On the wearer's side of an exoskeleton's shoulder joint, screw heads and a stop slot turn close to his arm, and this cover keeps clothes and fingers out of them. It rides on a bracket 15 mm thick, whose round end has a 61 mm radius about the joint's axis and whose arm, 70 mm wide, leaves to one side. Six M6 cap heads stand 6 mm proud on a 49 mm circle; two M4 threads, 28 mm to either side of the arm's centre line and 36 mm from the axis towards the arm, are free for the cover. Another link turns 1 mm beyond the bracket's far face and mustn't be touched. Only knocks and brushing contact load it, indoors, and four a year are enough, used on left and right alike.

A light, smooth cap is enough, and four a year suit powder printing in PA12 with a 1.4 mm wall.

The rim has a 67 mm outside radius, which leaves 4.6 mm round the bracket's end. It stops 0.5 mm short of the bracket's far face, so it is 1.5 mm clear of the turning link. Towards the wearer the dish slopes in to a flat of 38 mm radius, 30 mm above that far face. A sleeve slides off this shape, and it clears the M6 heads by more than 7 mm.

An opening 80 mm wide and 15.4 mm high lets the arm out. Two 13 mm bosses stand on the bracket over the M4 threads. Their counterbores sink the heads and leave 6 mm of plastic under them. The bosses follow the slope and end inside the dish's wall: with flat tops 11 mm above the bracket, their outer edges would stand up to 1.4 mm proud of the slope, where a sleeve can catch. The heads lie at least 0.8 mm below the slope. The shape is symmetrical about the arm, so one piece serves both sides.

The model, in CadQuery:

```python
"""Bracket dish. Covers the shoulder's output. z = 0 is the bracket's far face and the rim is at z = 0.5; it rises toward the wearer, and the arm leaves toward -Y."""

import cadquery as cq

WALL = 1.4  # printed shells
CLEAR = {3: 3.4, 4: 4.5, 5: 5.5, 6: 6.6, 8: 9}
COUNTERBORE = {3: (6, 3.2), 4: (8, 4.4), 5: (10, 5.4), 6: (11, 6.4), 8: (14, 8.4)}
BOSS_D = 10
BRACKET_T = 15
BRACKET_HALF = 35
DISH_R, DISH_SCREWS, DISH_TOP = 67, [(-28, 36), (28, 36)], (38, 30)


def turned(points):
    """A solid turned about Z from a half section of points (radius, z)."""
    return cq.Workplane("XZ").polyline(points).close().revolve(360, (0, 0), (0, 1))


rim, (top_r, top) = BRACKET_T + 3, DISH_TOP
shoulder = cq.Vector(DISH_R, rim + 1)
chamfer_end = shoulder + (cq.Vector(top_r, top) - shoulder).normalized() * 2

dish = turned([
    (DISH_R - WALL, 0.5),
    (DISH_R, 0.5),
    (DISH_R, rim + 1 - 2),
    (chamfer_end.x, chamfer_end.y),
    (top_r, top),
    (0, top),
    (0, top - WALL),
    (top_r - 0.5, top - WALL),
    (DISH_R - WALL, rim - 1),
])
dish = dish.cut(
    cq.Workplane("XY", origin=(0, -DISH_R, 0))
    .box(2 * BRACKET_HALF + 10, 50, BRACKET_T + 0.4, centered=(True, True, False))
)

screws = [(x, -y) for x, y in DISH_SCREWS]
# the bosses end inside the sloping wall, so that no edge stands proud of it
bosses = (
    cq.Workplane("XY", origin=(0, 0, BRACKET_T))
    .pushPoints(screws)
    .circle(BOSS_D / 2 + 1.5)
    .extrude(top - BRACKET_T)
    .intersect(turned([
        (0, 0),
        (DISH_R, 0),
        (DISH_R, rim + 1 - WALL / 2),
        (top_r, top - WALL / 2),
        (0, top - WALL / 2),
    ]))
)

result = (
    dish.union(bosses)
    .copyWorkplane(cq.Workplane("XY", origin=(0, 0, top)))
    .pushPoints(screws)
    .cboreHole(CLEAR[4], COUNTERBORE[4][0], top - BRACKET_T - 6, depth=top)
)
```
